A robot's wrist swings in a fork at the end of the forearm. Your part is the removable side of that fork; it holds the pitch drive's fixed hub. Datum: pitch axis, x toward the elbow, z up.

- Forearm seat, ending at x 91: M4 threads at (84, ±31) and (68, ±28), 4 mm dowels at (76, ±36), standing 4.5 mm out.
- The cover rests 5 mm outboard of that seat, with M3 screws at (34, ±33).
- Hub: 20 mm spigot on the axis. Six M2.5 screws on 29 mm, the first on x, go through your part and the hub into the reducer.
- A motor end stands 4 mm past the seat's plane at x 62.5 to 87.5, z −20.5 to 12.5. It slides 1.5 mm either way along x to tighten its belt.
- A belt runs round the axis, 2 mm outside the cover's plane.

Stay within 38 mm of the axis at the nose and 44 mm above and below. The drive reacts with 11 N·m at its peak. Indoor use, 1,500 a year.

Seat and cover plane are parallel and 5 mm apart, so this is a flat plate. It is laser cut from 5 mm 6061-T6; one milling set-up then bores the hub's 20 mm pilot and makes the dowel and screw holes, which keeps them true to each other. Paint follows, with the bore, the holes and the clamped faces masked: hub and dowels have only 0.02 mm of play, and paint under the screws would creep and slacken them. A casting would need a die and two faced sides to arrive at the same plate.

The 11 N·m reaction passes to the forearm through two 4 mm dowels 72 mm apart: 11 / 0.072 = 153 N each, or 153 / (4 × 4.5) = 8.5 MPa on the holes. The four M4 screws only have to clamp.

A 44 mm wide slot, open at the rear, clears the motor and its terminal block, so the plate ends in two arms that carry the dowels and screws.

The M2.5 heads are sunk 2.5 mm. On the surface they would stand 2.5 mm proud, and the belt runs only 2 mm away.

The model, in build123d:

```python
"""Fork cheek, drawn lying flat: the pitch axis is at x = -270, x runs toward the elbow, y down, and z outboard from the forearm's seat."""

import math
from collections import namedtuple
from build123d import *

REAR = (1, 0, 0)
FAR = (0, 1, 0)
UP = (0, 0, 1)
FOREARM_LENGTH = 270
DRAFT = 1.5  # degrees, dies and moulds
FIT = 0.02
PITCH = {2: 0.4, 2.5: 0.45, 3: 0.5, 4: 0.7, 5: 0.8, 6: 1, 8: 1.25}
CLEARANCE = {2.5: 2.9, 3: 3.4, 4: 4.5, 5: 5.5, 6: 6.6, 8: 9}
FOREARM_HALF_HEIGHT = 44
FOREARM_SEAM = 37
NOSE_R = 38
FORK_NEAR = -31
FORK_FAR = 32
FORK_CHEEK_REAR = -179
Cup = namedtuple("Cup", "flange start thick bolts screw body length teeth width race face step face_bolts face_screw count bore shaft hub")
CUP_11 = Cup(58, 15.5, 3, 50, 3, 42, 21.5, 28, 5, 35, 34, 1, 29, 2.5, 4, 14, 5, 3)  # the short, light series of size 11 units
CUP_11_PITCH = CUP_11._replace(count=6)
BELT_PITCH = 3
BELT_LAND = 0.38
GROOVE_R, GROOVE_DEPTH, TIP_R, FLANK_ANGLE = 0.95, 1.25, 0.3, 15  # HTD 3M
Belt = namedtuple("Belt", "driven driver teeth")
BELTS = {"waist": Belt(42, 28, 65), "shoulder": Belt(40, 20, 90), "elbow": Belt(30, 24, 97),
         "roll": Belt(40, 24, 57), "pitch": Belt(20, 26, 100), "flange": Belt(20, 20, 70)}


def seat(point, way=UP, turn=0):
    """A place with its z along way, turned about it."""
    return Plane(point, x_dir=(0, 1, 0) if way[0] else (1, 0, 0), z_dir=way).location * Rot(0, 0, turn)


def point(place, x=0, y=0, z=0):
    return [round(v, 4) for v in (place * Pos(x, y, z)).position]


def bolt_circle(centre, way, diameter, count, start=0):
    return [point(seat(centre, way, start + 360 * k / count), diameter / 2) for k in range(count)]


def on_z(z, spots):
    return [(x, y, z) for x, y in spots]


def both(*spots):
    """Each spot, and its mirror image in the first axis."""
    return [(u, side * v) for u, v in spots for side in (-1, 1)]


def corners(*points):
    """An outline is a counter-clockwise list of circles (u, v, radius; negative where hollow) joined by tangents.
    This gives the circles of a polygon with rounded corners."""
    circles = []
    for before, (u, v, r), after in zip(points[-1:] + points, points, points[1:] + points[:1]):
        a, b = Vector(v - before[1], before[0] - u).normalized(), Vector(after[1] - v, u - after[0]).normalized()
        r = math.copysign(r, a.cross(b).Z)
        centre = Vector(u, v) - (a + b) * (r / (1 + a.dot(b)))
        circles.append((centre.X, centre.Y, r))
    return circles


def oblong(u0, u1, v0, v1, r):
    return corners((u0, v0, r), (u1, v0, r), (u1, v1, r), (u0, v1, r))


def profile(outline, inset=0):
    """The sketch of an outline, set in by inset."""
    with BuildSketch() as sketch:
        if len(outline) == 1:
            with Locations(outline[0][:2]):
                Circle(outline[0][2] - inset)
        else:
            normals = [math.atan2(b[1] - a[1], b[0] - a[0]) - math.acos((a[2] - b[2]) / math.dist(a[:2], b[:2]))
                       for a, b in zip(outline, outline[1:] + outline[:1])]
            arcs = []
            for (u, v, r), a, b in zip(outline, normals[-1:] + normals, normals):
                swing = (b - a) % math.tau if r > 0 else -((a - b) % math.tau)
                radius = math.copysign(max(abs(r) - inset * math.copysign(1, r), min(abs(r), 1)), r)
                shift = (r - inset - radius) / math.cos(swing / 2) if abs(radius) == 1 else 0
                u, v = u + shift * math.cos(a + swing / 2), v + shift * math.sin(a + swing / 2)
                arcs.append([(u + radius * math.cos(a + k * swing), v + radius * math.sin(a + k * swing)) for k in (0, 0.5, 1)])
            with BuildLine():
                for arc, following in zip(arcs, arcs[1:] + arcs[:1]):
                    ThreePointArc(*arc)
                    Line(arc[2], following[0])
            make_face()
    return sketch.sketch


def across(axis, level):
    return {"x": Plane.YZ.offset(level), "y": Plane.XZ.offset(-level), "z": Plane.XY.offset(level)}[axis]


def lean(length):
    """What the draft takes off over a length."""
    return abs(length) * math.tan(math.radians(DRAFT))


def prism(outline, start, end, axis="y", inset=0, mode=Mode.ADD):
    """Feature: an outline extruded from start to end."""
    way = {"x": REAR, "y": FAR, "z": UP}[axis]
    extrude(across(axis, start) * profile(outline, inset), amount=end - start, dir=way, mode=mode)


def revolved(section, place=Location(), arc=360, mode=Mode.ADD):
    """Feature: a section of (radius, height), or (radius, height, blend), revolved about the z of a place."""
    with BuildSketch(Plane(place * Plane.XZ.location)) as sketch:
        with BuildLine():
            Polyline(*[corner[:2] for corner in section], close=True)
        make_face()
        for r, z, blend in [corner for corner in section if len(corner) == 3]:
            fillet(sketch.vertices().sort_by_distance((r, z))[0], blend)
    revolve(sketch.sketch, Axis(place.position, Plane(place).z_dir), arc, mode=mode)


Facing = namedtuple("Facing", "name way level outline stock", defaults=(None, 5))
Bore = namedtuple("Bore", "name way at d depth lead fit", defaults=(0, False))
Spigot = namedtuple("Spigot", "name way at d depth around lead", defaults=(0.5,))
Drilled = namedtuple("Drilled", "name way at d depth")
Reamed = namedtuple("Reamed", "name way at d depth")
Tapped = namedtuple("Tapped", "name way at d depth")
Slot = namedtuple("Slot", "name way at d depth")  # at: the ends of its middle line, or three points of its arc
Teeth = namedtuple("Teeth", "name way at count depth")


def axis_of(way):
    return "xyz"[[abs(v) for v in way].index(1)]


def pilot_hole(cut):
    """Diameter and depth of the drill that goes before a tap or a reamer."""
    return (cut.d - PITCH[cut.d], cut.depth + 2 * PITCH[cut.d]) if isinstance(cut, Tapped) else (round(cut.d - 0.2, 1), cut.depth + 1)


def cut_section(cut):
    """The section (radius, height) of a round machined feature, from its mouth down."""
    r, lead = cut.d / 2, getattr(cut, "lead", 0)
    if isinstance(cut, Spigot):
        return [(r, -cut.depth), (r, -lead), (r - lead, 0), (cut.around / 2, 0), (cut.around / 2, -cut.depth)]
    mouth = [(r + lead, 0), (r, -lead)] if lead else [(r, 0)]
    if isinstance(cut, (Tapped, Reamed)):
        d, depth = pilot_hole(cut)
        return [(0, 0), *mouth, (r, -cut.depth), (d / 2, -cut.depth), (d / 2, -depth), (0, -depth)]
    return [(0, 0), *mouth, (r, -cut.depth), (0, -cut.depth)]


def cut_bodies(cut):
    """What one machined feature takes away."""
    with BuildPart() as body:
        if isinstance(cut, Facing):
            prism(cut.outline or oblong(-400, 400, -400, 400, 2), cut.level, cut.level + sum(cut.way) * cut.stock, axis_of(cut.way))
            return [body.part]
        if isinstance(cut, Slot):
            mouth = Plane(seat(cut.at[0], cut.way))
            with BuildSketch(mouth):
                with BuildLine() as middle:
                    (Line if len(cut.at) == 2 else ThreePointArc)(*[mouth.to_local_coords(Vector(at)) for at in cut.at])
                SlotArc(middle.edge(), cut.d)
            extrude(amount=-cut.depth)
            return [body.part]
        if isinstance(cut, Teeth):
            with BuildSketch():
                Circle(pitch_radius(cut.count))
                add(profile(tooth_outline(cut.count)), mode=Mode.SUBTRACT)
            extrude(amount=-cut.depth)
        else:
            revolved(cut_section(cut))
    return [seat(at, cut.way) * body.part for at in cut.at]


def machine(cuts):
    """Features: the faces, then the bores, then the holes of the piece that is being built."""
    for kinds in (Facing, (Bore, Spigot), (Slot, Teeth), (Drilled, Reamed, Tapped)):
        if bodies := [body for cut in cuts if isinstance(cut, kinds) for body in cut_bodies(cut)]:
            add(bodies, mode=Mode.SUBTRACT)


def pitch_radius(teeth):
    return teeth * BELT_PITCH / math.tau


def groove_circle(teeth):
    """The radius on which the middles of a pulley's groove bottoms and tip radii lie."""
    return pitch_radius(teeth) - BELT_LAND - GROOVE_DEPTH + GROOVE_R


def tooth_outline(teeth):
    """Round bottoms, flanks that open outward, and rounded tips."""
    r = groove_circle(teeth)
    aside = (GROOVE_R + TIP_R) / math.cos(math.radians(FLANK_ANGLE)) / r
    angles = [(math.tau * k / teeth + side * aside, TIP_R if side else -GROOVE_R) for k in range(teeth) for side in (-1, 0, 1)]
    return [(r * math.cos(angle), r * math.sin(angle), radius) for angle, radius in angles]


def belt_span(belt):
    """The distance between a belt's pulleys, and the slant of its runs."""
    large, small, span = pitch_radius(belt.driven), pitch_radius(belt.driver), belt.teeth
    for _ in range(20):
        slant = math.asin((large - small) / span)
        span = (belt.teeth * BELT_PITCH - math.pi * (large + small) - 2 * slant * (large - small)) / (2 * math.cos(slant))
    return span, slant


def belt_rise(joint, aside):
    return math.sqrt(belt_span(BELTS[joint])[0] ** 2 - aside ** 2)


FLANGE_MOTOR = (belt_rise("flange", 0) - FOREARM_LENGTH, -FORK_FAR, 0)


def forearm_side(rear, corner=5):
    """Level top and bottom, which curve in to the round nose."""
    top, sweep = FOREARM_HALF_HEIGHT, 200
    return [(rear - corner, corner - top, corner), (rear - corner, top - corner, corner),
            (-205, top - sweep, sweep), (-FOREARM_LENGTH, 0, NOSE_R), (-205, sweep - top, sweep)]


FOREARM_COVER_SCREWS = both((-83, 37), (-236, 33))
FORK_SCREWS, FORK_DOWELS = both((-186, 31), (-202, 28)), both((-194, 36))
FAR_INSET = lean(FOREARM_SEAM - FORK_NEAR)
FORK_CHEEK_T = FOREARM_SEAM - FORK_FAR
HUB_D = 20
FORK_CHEEK_CUTS = [
    Bore("Pilot of the pitch hub", UP, [(-FOREARM_LENGTH, 0, FORK_CHEEK_T)], HUB_D, FORK_CHEEK_T + 0.5, 0.3, True),
    Drilled("Output screws", UP, bolt_circle((-FOREARM_LENGTH, 0, FORK_CHEEK_T), UP, CUP_11.face_bolts, CUP_11_PITCH.count), CLEARANCE[2.5], 5.5),
    Bore("Screw heads", UP, bolt_circle((-FOREARM_LENGTH, 0, FORK_CHEEK_T), UP, CUP_11.face_bolts, CUP_11_PITCH.count), 5, 2.5),
    Drilled("Screws into the forearm", UP, on_z(FORK_CHEEK_T, FORK_SCREWS), CLEARANCE[4], 5.5),
    Reamed("Dowels", UP, on_z(FORK_CHEEK_T, FORK_DOWELS), 4 + FIT, 5.5),
    Tapped("Cover", UP, on_z(FORK_CHEEK_T, FOREARM_COVER_SCREWS[2:]), 3, 6),
]


def fork_cheek_blank():
    with BuildPart() as blank:
        prism(forearm_side(FORK_CHEEK_REAR + FAR_INSET - 0.6, 3), 0, FORK_CHEEK_T, "z", inset=FAR_INSET)
        prism(oblong(FLANGE_MOTOR[0] - 16, FORK_CHEEK_REAR + 8, -22, 22, 4), 0, FORK_CHEEK_T, "z", mode=Mode.SUBTRACT)  # clears the flange motor
    return blank.part


with BuildPart() as cheek:
    add(fork_cheek_blank())
    machine(FORK_CHEEK_CUTS)

result = cheek.part
```
